Under a 3 mm steel shelf in a laser cutter runs a short countershaft with a 54-tooth belt pulley, and one plate on each side of the pulley carries its bearing, 600 plates a year. From the shaft's axis and the pulley's middle, the shelf's underside is 29.4 mm up, with two holes for M5 screws 15 mm to front and rear at 17 mm from the middle; the bearing is 22 mm in diameter, with a 25 mm flange that occupies 10.5 to 12 mm from the middle, and a shaft coupling begins at 50 mm. The opening for boards reaches up to 20.6 mm below the axis, the adjustable motor plate comes within 21 mm behind it, and at stall the belt pulls backward with 5.8 N m / 0.0258 m = 225 N, half on each plate, besides its pretension.

The shaft hangs from a thin shelf, so each bearing gets a stiff plate with a flat top edge. It is milled from 6061-T6, which allows the bearing seat to be bored accurately to the edge that sets its height.

The plate is 10 mm thick. That takes M5 threads in the top edge, 10 mm deep, and leaves room beside the bearing's 5.5 mm body. The flange bears on the inner face, where the bore has a 0.5 mm chamfer to lead the bearing in. The seat is 21.99 mm for a light press fit, and is masked when the plate is anodised.

It is 40 mm wide, so it stays clear of the motor plate at every belt setting. The belt's pull tips it about one end of the top edge, and the far screw holds it on a 35 mm arm: 113 × 29.4 / 35 = 95 N.

Below the axis it reaches 18 mm. This leaves 7 mm of metal under the seat and keeps it above the boards.

CAD program (CadQuery, mm):

```python
"""Y bearing plate.

Its origin lies on the shaft's axis in the plate's inner face, 12 mm from the pulley's middle; Y points up and Z away from the pulley.
"""

import cadquery as cq

SEAM_Z = 800
BLOCK_H = 28
RAIL_BED_T = 8
CARRIAGE_T = 12
CARRIAGE_Z = SEAM_Z + RAIL_BED_T + BLOCK_H
BEAM_H = 40
BEAM_Z = CARRIAGE_Z + CARRIAGE_T
DECK_Z = BEAM_Z + BEAM_H  # top of the gantry beam and of the tube shelf
AXLE_H = 15.6
STAND_Z = 840
HANGER_T = 10
HANGER_SCREWS = (-15, 15)
SHELF_T = 3
HANGER_TOP = DECK_Z - SHELF_T - STAND_Z - AXLE_H
PITCH = {3: 0.5, 4: 0.7, 5: 0.8, 6: 1, 8: 1.25, 10: 1.5, 16: 2}  # metric coarse
LEAD_IN = 0.5
DRILL_POINT = 0.3  # of the diameter
BEARINGS = {"608": (8, 12.5, 22, 7), "6001": (12, 17.1, 28, 8)}  # bore, inner ring, outside, width
PRESS = 0.01  # interference of the bearing seats, the middle of M7


def threaded_hole(origin, d, depth):
    """The cutter of a hole tapped along -Y; the tap drill goes three pitches deeper."""
    core, floor = (d - PITCH[d]) / 2, depth + 3 * PITCH[d]
    return (
        cq.Workplane("XY", origin=origin)
        .polyline([(0, 0), (d / 2, 0), (d / 2, -depth), (core, -depth), (core, -floor), (0, -floor - 2 * core * DRILL_POINT)])
        .close()
        .revolve(360, (0, 0, 0), (0, 1, 0))
    )


def hanger(half, drop):
    """A plate of the Y reduction, tapped in its top edge."""
    plate = (
        cq.Workplane("XY")
        .moveTo(0, (HANGER_TOP - drop) / 2)
        .rect(2 * half, HANGER_TOP + drop)
        .extrude(HANGER_T)
        .edges("|Z and <Y")
        .fillet(4)
    )
    for x in HANGER_SCREWS:
        plate = plate.cut(threaded_hole((x, HANGER_TOP, HANGER_T / 2), 5, 10))
    return plate


def make_y_bearing_plate():
    seat = BEARINGS["608"][2] - PRESS
    return (
        hanger(20, 18)
        .cut(cq.Workplane("XY").circle(seat / 2).extrude(HANGER_T))  # seat for an F608 bearing
        .faces("<Z")
        .edges(cq.selectors.RadiusNthSelector(-1))
        .chamfer(LEAD_IN)
    )


result = make_y_bearing_plate()
```
